Behind the cutter bed of a hand plane, a finger-turned wheel sets the depth of cut by moving a forked lever. The wheel runs on a fixed steel stud, 7.14 mm with 24 threads to the inch, left-handed, and its front face moves from the bed's boss to 8.5 mm behind it. The fork has two round ends, 6.1 mm across and 10.8 mm apart, one on each side of the wheel's axis and 17.4 mm over all; with the wheel's front face 3.2 mm off the boss, their centres lie 8.2 mm from the boss. They push back with about 150 N either way. Around the axis there is 8 mm of radius for the first 3 mm from the boss, 11 mm beyond that, and 16 mm from 11 mm outwards. Hands may be cold and damp. The output is 20,000 planes a year.

The room decides the outline: a slim hub near the boss, and the grip at the back. The hub is 14.5 mm in diameter and the rim 28.5 mm, starting 11.2 mm from the front face.

A neck 10.2 mm in diameter and 6.4 mm wide takes the fork's ends with 0.3 mm of play. Its centre is 5 mm behind the front face, where the fork stands. The 1.8 mm flange in front and the hub behind push on the ends.

Brass C360 runs well on a steel stud with little oil, does not rust, and is turned, grooved and tapped from bar. The thread is 15.3 mm long and the back is dished 4 mm.

With friction of 0.15 in thread and neck, 150 N needs about 250 N·mm, or 18 N at the rim. Two grooves part the 8.1 mm rim into three knurled bands for cold fingers.

The part in CadQuery (millimetres):

```python
"""Depth wheel, its axis on Z: the front face, toward the boss, is on z = 0 and the back toward +z."""

import cadquery as cq

BIG = 7.14
WHEEL_D = 28.5
WHEEL_L = 19.3
WHEEL_RIM = 8.1
BAND_GROOVE = 1.1
BAND_GROOVES = [WHEEL_L - WHEEL_RIM * k / 3 for k in (1, 2)]
HUB_D, NECK_D, FLANGE, NECK_W = 14.5, 10.2, 1.8, 6.4
DISH_D, DISH_DEEP = 23, 4

bore, hub, neck, r, rim, dish = BIG / 2, HUB_D / 2, NECK_D / 2, WHEEL_D / 2, WHEEL_L - WHEEL_RIM, WHEEL_L - DISH_DEEP

wheel = (
    cq.Workplane("XZ")
    .moveTo(bore, 0)
    .lineTo(hub - 0.4, 0)
    .lineTo(hub, 0.4)
    .lineTo(hub, FLANGE)
    .lineTo(neck, FLANGE)
    .lineTo(neck, FLANGE + NECK_W)
    .lineTo(hub, FLANGE + NECK_W)
    .lineTo(hub, rim - 0.4)
    .tangentArcPoint((hub + 0.4, rim), relative=False)
    .lineTo(r - 0.4, rim)
    .lineTo(r, rim + 0.4)
    .lineTo(r, WHEEL_L - 0.4)
    .lineTo(r - 0.4, WHEEL_L)
    .lineTo(DISH_D / 2, WHEEL_L)
    .lineTo(DISH_D / 2, dish + 0.4)
    .tangentArcPoint((DISH_D / 2 - 0.4, dish), relative=False)
    .lineTo(bore, dish)
    .close()
    .revolve(360, (0, 0, 0), (0, 1, 0))
)

# they part the rim into three bands, whose knurl is drawn smooth
grooves = (
    cq.Workplane("XZ")
    .pushPoints([(r, z) for z in BAND_GROOVES])
    .rect(2, BAND_GROOVE)
    .revolve(360, (0, 0, 0), (0, 1, 0))
)

result = wheel.cut(grooves)
```
